Where a robot's forearm rolls, a reducer sits on the elbow's face, which is the datum, with a flange 115 mm across and 9 mm thick, and a 90 mm body that runs on to 18 mm with an O-ring at 12.2 mm; twelve M4 threads in the elbow lie on a 102 mm circle. This part clamps that flange and holds a 70 x 90 x 10 mm shaft seal on the turning neck, whose 124 mm disc begins at 38 mm and has a groove 6.5 mm wide at radius 51 mm, with its floor at 42.5 mm, for a fixed stop. The disc's rim also has a 4 mm hole at 43.5 mm, a quarter turn anticlockwise from the groove's middle as seen from the front. At the joint's zero the stop stands in that middle, and a gauge with two pins must enter this hole and one in the part. The joint carries up to 240 N m of bending and a 70 N m peak against the stop, in wet grit, and 300 are needed each year.

All its seats are round and share one axis, so it is turned from 6061 tube, then drilled.

Outside it is 124 mm across, like the disc it meets, and ends at 37.5 mm for a 0.5 mm gap. It bears on the reducer's flange and stays 0.2 mm off the elbow, so the screws clamp the flange and not the collar's rim. Their heads sink in 7.5 mm holes to 22 mm. Bending adds about 4 × 240 / (12 × 0.102) = 780 N to the most loaded screw, about a fifth of an M4's preload.

A 90.2 mm bore with a 20° cone takes the O-ring. In front, the seal sits in a 90 mm seat 10.5 mm deep.

The stop is a 6 mm pin pressed 12 mm into the front face between two screws. It takes 70 / 0.051 = 1.4 kN, a mean of 19 MPa on the hole.

For the gauge, a 4 mm hole is reamed 4 mm deep into the rim at 31.5 mm, a quarter turn from the stop pin and 12 mm behind the disc's hole.

CAD program (CadQuery, mm):

```python
"""Collar."""

import math
import cadquery as cq

LEAD_IN = 0.5
RING_LEAD_L, RING_LEAD_SLANT = 2, 20  # the cone that leads an O-ring into its bore
RING_LEAD_W = RING_LEAD_L * math.tan(math.radians(RING_LEAD_SLANT))
COLLAR_R = 62
COLLAR_L = 37.5

CLEARANCE = {3: 3.4, 4: 4.5, 5: 5.5, 6: 6.6, 8: 9}

# A strain wave unit. Its flange seats on z = 0 and its output looks up.
WAVE_25_FLANGE_D = 115
WAVE_25_FLANGE_T = 9
WAVE_25_CIRCLE = 102
WAVE_25_SCREW = 4
WAVE_25_BODY_D = 90

ZERO_D, ZERO_DEPTH = 4, 4  # each axis has a reamed hole on either side of its joint; a gauge with two pins goes in at its zero
TIGHT = 0.02


def ring_lead(r, z):
    """The mouth of a bore that an O-ring enters from below."""
    return [(r, z + RING_LEAD_L), (r + RING_LEAD_W, z)]


NECK_SEAL = (70, 90, 10)
COLLAR_SEAT = 22
COLLAR_SECTION = [
    (WAVE_25_FLANGE_D / 2, 0.2),
    (COLLAR_R, 0.2),
    (COLLAR_R, COLLAR_L),
    (NECK_SEAL[1] / 2, COLLAR_L),
    (NECK_SEAL[1] / 2, COLLAR_L - NECK_SEAL[2] - 0.5),
    (41, COLLAR_L - NECK_SEAL[2] - 0.5),
    (41, 19),
    (WAVE_25_BODY_D / 2 + 0.1, 19),
    *ring_lead(WAVE_25_BODY_D / 2 + 0.1, WAVE_25_FLANGE_T),
    (WAVE_25_FLANGE_D / 2, WAVE_25_FLANGE_T),
]

collar = (
    cq.Workplane("XZ")
    .polyline(COLLAR_SECTION)
    .close()
    .revolve(360, (0, 0), (0, 1))
    .faces("<Z or >Z")
    .edges()
    .chamfer(LEAD_IN)
)

# flange screws and the J4 stop pin
collar = (
    collar.copyWorkplane(cq.Workplane("XY", origin=(0, 0, COLLAR_L)))
    .polarArray(WAVE_25_CIRCLE / 2, 15, 360, 12)
    .cboreHole(CLEARANCE[WAVE_25_SCREW], 7.5, COLLAR_L - COLLAR_SEAT)
    .copyWorkplane(cq.Workplane("XY", origin=(0, 0, COLLAR_L)))
    .pushPoints([(WAVE_25_CIRCLE / 2, 0)])
    .hole(6 - TIGHT, 12.5)
)

# The zero hole starts just outside the wall.
collar = (
    collar.copyWorkplane(cq.Workplane("XZ", origin=(0, COLLAR_R + 0.5, COLLAR_L - 6)))
    .circle(ZERO_D / 2)
    .cutBlind(ZERO_DEPTH + 0.5)
)

result = collar
```
